Up to 3.5 N m at 45 rpm has to pass from a gear wheel inside a sealed motor box to a track pulley in pool water. Positions are measured outward from the inner face of an 8 by 22 by 7 mm ball bearing. A plain 8 mm bush lies from -31.5 to -26. The gear wheel's hub fills -25.5 to -0.4, with a slot 4.15 mm wide and 20.6 mm long across the axis at -23; its teeth push sideways with up to 131 N at about -17.5. Two rubber lip seals run from 8 to 22, and are slid on from the outer end after the shaft is in. The pulley's bore is open from 27 to 43, with a slot 4.15 mm wide and 16.6 mm long at 33. We need 10,000 a year.

Chlorinated water reaches the outer end, so the shaft is 316 stainless. It is cut from ground 8 mm bar, which already fits bearing and bush, and is 75 mm long.

Cross pins of 4 mm carry the torque, in holes 11 and 67 mm from the inner end. Both slots accept them, and the shaft needs no step or keyway that a seal would have to pass. The holes make the weakest section. There the polar moment falls from 402 to about 213 mm⁴, so the nominal shear stress is 3,500 × 4 / 213 = 66 MPa. The outer hole's countersinks take about 4 mm⁴ more, which makes 67 MPa there. The gear's side force adds up to about 33 MPa of bending at the inner hole.

The seals come over the outer end, so it has a 20 degree cone, 0.8 mm deep, that lifts their lips. They also cross the outer pin hole, and both its mouths are countersunk so that no edge cuts them. They are 6 mm, measured along the shaft. At 4.8 mm they would be too small: at the hole's sides the round surface lies 0.53 mm lower, where such a 90 degree cone is only 3.74 mm across and the hole 3.98 mm, so a sharp edge would stay. At 6 mm the cone reaches about 0.3 mm beyond the hole at its sides too. Its rim still has a corner of about 100 degrees there, so it is rounded as the surface is polished for the lips.

CAD program (build123d, mm):

```python
"""Output shaft. The outer cross hole passes the seals' lips, so both its mouths are countersunk.

z = 0 is the shaft's inner end, 34 mm inward of the bearing's inner face, and z runs outward.
SHAFT_X and SHAFT_PINS count from a point 119 mm inward of that face."""

import math
from build123d import *

PIN_DRAFT = 0.7
SIDES = (Plane.YZ, Plane.YZ.rotated((0, 0, 180)))  # right and left, z outward
SHAFT_D, SHAFT_X, SHAFT_PINS, CROSS_PIN, PIN_SINK = 8, (85, 160), (96, 152), (4, 20), 6  # the countersink reaches past the hole's sides too, where the round surface lies lower
SHAFT_BEVEL, LEAD_IN = 0.8, 20  # the seals' lips ride up a cone of 20 degrees, DIN 3760


def slope(degrees):
    return math.tan(math.radians(degrees))


def half_section(*points):
    """The section (r, z) of a round piece."""
    return Face(Wire.make_polygon([(r, 0, z) for r, z in points]))


def peg(d, start, end, draft=PIN_DRAFT):
    """A boss or core pin along z: d across at start, and narrower by its draft at end."""
    plane, length = Plane((0, 0, start), (1, 0, 0), (0, 0, 1 if end > start else -1)), abs(end - start)
    return Solid.make_cone(d / 2, d / 2 - length * slope(draft), length, plane) if draft else Solid.make_cylinder(d / 2, length, plane)


(start, end), r, lead = SHAFT_X, SHAFT_D / 2, SHAFT_BEVEL / slope(LEAD_IN)
with BuildPart() as shaft:
    revolve(half_section((0, 0), (r - SHAFT_BEVEL, 0), (r, lead), (r, end - start - lead), (r - SHAFT_BEVEL, end - start), (0, end - start)), Axis.Z)
    with Locations(*[(0, 0, x - start) for x in SHAFT_PINS]):
        Cylinder(CROSS_PIN[0] / 2 - 0.01, 2 * SHAFT_D, rotation=(0, 90, 0), mode=Mode.SUBTRACT)
    add([side * Pos(0, SHAFT_PINS[1] - start) * peg(PIN_SINK + 2, r + 1, r - 1.2, 45) for side in SIDES], mode=Mode.SUBTRACT)

result = shaft.part
```
